- Closes the motor housing of a mower's cutter and guides the unit through 40 mm of height.
- Datum: housing's rim, z 0, on the cutter's axis; angles from the rear, anticlockwise from above; mm.
- Housing: radius 42 outside, 39.5 inside; holes for 2.9 screws at radius 46.5, every 90° from 0°.
- Steel rods, 8 diameter, at radius 74, 135° and 315°. At mid travel, their sockets end at z -43 and +35.
- Lift nut: body 26 diameter, z 13 to 25; flange 44 diameter above it, two screws at radius 18, 45° and 225°. Its screw, with a 24 washer, hangs to z -33 at the top of travel.
- A 5 mm motor lead must come out after the motor is in. The 60 W motor sheds heat upward.
- Loads: 15 N of weight; 130 N rearward at z -134.
- The rods' mounts grow less with heat than most unfilled plastics.
- 20,000 a year.

Sliding on steel without grease suggests acetal, and moulding lets the guides, nut seat and lid be one piece.

The 130 N knock acts about 130 mm below the guides' middle, a couple of 17 N·m, so the guides should be long. The sockets leave 78 mm and the travel takes 40. I make them 36 mm, with 1 mm to spare at each end. Ribs tie them to the raised nut seat, and a rim round the 6 mm plate stiffens it.

The knock sets the size of the arms out to the guides. It comes at 45° to the rods' line, so 12 N·m of it twists the arms, 6 N·m each, and 12 N·m bends the round guide's arm. A 15 × 3 mm arm with one 2 × 10 mm rib would see about 130 MPa in shear, where acetal yields near 40, and 145 MPa in bending, against 65. The lift screw would then have to hold the unit upright, and it is no guide. So the arms and the round plate are 6 mm thick, and the arms 30 mm wide up to the guides, with two ribs on each arm, 4 mm thick and 8 mm high, their middles 9 mm apart, from the nut seat into the guide. That brings the arms to about 17 MPa in shear and 35 MPa in bending, or 40 MPa where the ribs and the middle 14 mm of the plate join the guide. Under the heads of the housing's screws 3 mm is enough, and keeps the screws short. So thick a plate of acetal needs a wide gate and a long hold under pressure in the mould, or voids form in it.

Acetal grows more than the mounts: 148 mm × 0.00008 × 50 K is 0.6 mm. One bore is therefore round, 8.2 mm at its narrowest, and the other is longer by 0.6 mm each way along the line between the rods. The round one then takes all the push in that direction.

The nut seat is hollow, so the screw's washer can pass. Ten 9 mm holes let the heat out. One opens into a 6 mm notch at the edge, and the lead is laid in from the side.

The model, in CadQuery:

```python
"""Cup cap, on the cutter's axis. Here z counts from the lawn, at mid travel: the housing's rim, z 0 in the brief, is at 172."""

import math
import cadquery as cq

WALL = 3  # under the heads of the housing's screws
TRIM_WALL = 2.5  # the housing's wall, and the top of the nut seat
SMALL = (6.2, 2.2, 3.4)  # thread-forming 2.9
CUP_R = 42
CUP_Z = (72, 172)
CUP_EARS_R = 46.5
ROD_R = 74
ROD_TURN = 135
ROD_D = 8
GUIDE_Z = (150, 186)
GUIDE_SLOT = 0.6  # the rear guide is oblong by so much each way, as the cap grows more with heat than the rods' mounts
NUT_Z = (185, 197, 201)
NUT_D = 26
NUT_SCREWS_R = 18
CAP_RIM_H, CAP_EAR_D = 8, 12  # the rim and the ears' cups stiffen the plate against the knock
CAP_HOLES_R, CAP_HOLE, CAP_NOTCH, CAP_LEAD_TURN = 32, 9, 6, 45  # the motor's lead is laid in from the side; the other holes let its heat out
CAP_T, CAP_ARM_W, CAP_RIBS_Y = 6, 30, (-4.5, 4.5)  # plate, arms and the two ribs on each arm; they carry the knock to the guides
AXIS = (0, 0, 0), (0, 0, 1)


def polar(r, angle):
    return r * math.cos(math.radians(angle)), r * math.sin(math.radians(angle))


def lean(height, angle):
    return height * math.tan(math.radians(angle))


def turned(profile):
    """The profile (radius, height) revolved about the z axis."""
    return cq.Workplane("XZ").polyline(profile).close().revolve(360, (0, 0, 0), (0, 1, 0))


def peg(z, length, d, draft=0.0):
    """A round of diameter d at height z, that widens by the draft along its length; a negative length goes down."""
    return turned([(0, z), (d / 2, z), (d / 2 + lean(abs(length), draft), z + length), (0, z + length)])


def pilot(z, depth, d):
    """A cored hole down from z, with a lead-in at its mouth."""
    return turned([(0, z), (d / 2 + 0.4, z), (d / 2, z - 0.5), (d / 2 - lean(depth, 0.5), z - depth), (0, z - depth)])


base, (_, top, _) = CUP_Z[1], NUT_Z
bore, flare = ROD_D / 2 + 0.1, [(GUIDE_Z[0], 0.6), (GUIDE_Z[0] + 0.5, 0.2), (base, 0), (GUIDE_Z[1] - 0.5, 0.13), (GUIDE_Z[1], 0.6)]
ears = cq.Workplane("XY").polarArray(CUP_EARS_R, 0, 360, 4)
rods = cq.Workplane("XY").polarArray(ROD_R, ROD_TURN, 360, 2)
nut_screws = cq.Workplane("XY").polarArray(NUT_SCREWS_R, ROD_TURN - 90, 360, 2)

# plate and arms
cap = cq.Workplane("XY", origin=(0, 0, base)).circle(CUP_R + 1).extrude(CAP_T)
for length, width, turn in (
    (2 * CUP_EARS_R, CAP_EAR_D, 0),
    (2 * CUP_EARS_R, CAP_EAR_D, 90),
    (2 * ROD_R, 15, ROD_TURN),
):
    cap = cap.union(cq.Workplane("XY", origin=(0, 0, base)).slot2D(length + width, width, turn).extrude(CAP_T))
cap = cap.union(
    cq.Workplane("XY", origin=(0, 0, base))
    .rect(2 * ROD_R, CAP_ARM_W)
    .extrude(CAP_T)
    .edges("|Z")
    .fillet(5)
    .rotate(*AXIS, ROD_TURN)
)

# spigot, nut seat, rim and the ears' cups
cap = (
    cap.union(turned([(CUP_R - TRIM_WALL - 0.15, base), (CUP_R - TRIM_WALL - 0.5, base - 3), (CUP_R - TRIM_WALL - 1.8, base - 3), (CUP_R - TRIM_WALL - 2, base)]))
    .union(turned([(0, base + 1), (26, base + 1), (25, top), (0, top)]).faces(">Z").edges().fillet(2))
    .union(turned([(CUP_R - 1.6, base + 1), (CUP_R + 0.8, base + 1), (CUP_R + 0.65, base + CAP_RIM_H), (CUP_R - 1.45, base + CAP_RIM_H)]))
    .union(ears.eachpoint(peg(base + 1, CAP_RIM_H - 1, CAP_EAR_D - 0.2, -1)))
    .cut(ears.eachpoint(peg(base + WALL, CAP_RIM_H, CAP_EAR_D - 4.4, 1)))
)

# ribs and guides
ribs = (
    cq.Workplane("XY", origin=(0, 0, base + 1))
    .pushPoints([((24 + ROD_R - 1) / 2, y) for y in CAP_RIBS_Y])
    .rect(ROD_R - 1 - 24, 4.2)
    .extrude(GUIDE_Z[1] - base - 1, taper=0.8)
)
for turn in (ROD_TURN, ROD_TURN + 180):
    cap = cap.union(ribs.rotate(*AXIS, turn))
cap = cap.union(rods.eachpoint(turned([(0, GUIDE_Z[0]), (6.6, GUIDE_Z[0]), (6.9, base), (6.7, GUIDE_Z[1]), (0, GUIDE_Z[1])])))

round_bore = turned([(0, GUIDE_Z[0]), *[(bore + wider, z) for z, wider in flare], (0, GUIDE_Z[1])])
cap = cap.cut(round_bore.translate((ROD_R, 0, 0)).rotate(*AXIS, ROD_TURN))

sections = [
    cq.Sketch()
    .rect(2 * (bore + GUIDE_SLOT + wider), 2 * (bore + wider))
    .vertices()
    .fillet(bore - 0.1 + wider)
    .moved(cq.Location((ROD_R, 0, z)))
    for z, wider in flare
]
oblong_bore = cq.Workplane("XY").placeSketch(*sections).loft(ruled=True)
cap = cap.cut(oblong_bore.rotate(*AXIS, ROD_TURN + 180))

# room for the nut, and its screws
cap = (
    cap.cut(turned([(0, base), (23.5, base), (22.6, top - TRIM_WALL), (NUT_D / 2 + 0.1, top - TRIM_WALL), (NUT_D / 2 + 0.1, top), (0, top)]))
    .union(nut_screws.eachpoint(peg(top - 1, -11, SMALL[0], -0.8)))
    .cut(nut_screws.eachpoint(pilot(top, 10.5, SMALL[1])))
)

# holes for the housing's screws, for heat and for the motor's lead
cap = cap.cut(ears.eachpoint(peg(base, WALL, SMALL[2])))
cap = cap.cut(
    cq.Workplane("XY", origin=(0, 0, base))
    .pushPoints([polar(CAP_HOLES_R, turn) for turn in range(15, 360, 30) if (turn - ROD_TURN) % 180])
    .circle(CAP_HOLE / 2)
    .extrude(CAP_T)
)
notch = (
    cq.Workplane("XY")
    .box(CUP_R + 5 - CAP_HOLES_R, CAP_NOTCH, CAP_T + 4, centered=(False, True, False))
    .translate((CAP_HOLES_R, 0, base - 4))
)
rim_h = CAP_RIM_H - CAP_T
rim_notch = (
    cq.Workplane("XY", origin=(CUP_R + 0.5, 0, base + CAP_T))
    .rect(9, CAP_NOTCH)
    .workplane(offset=rim_h)
    .rect(9 + 2 * lean(rim_h, 1), CAP_NOTCH + 2 * lean(rim_h, 1))
    .loft(ruled=True)
)
cap = cap.cut(notch.rotate(*AXIS, CAP_LEAD_TURN)).cut(rim_notch.rotate(*AXIS, CAP_LEAD_TURN))

result = cap
```
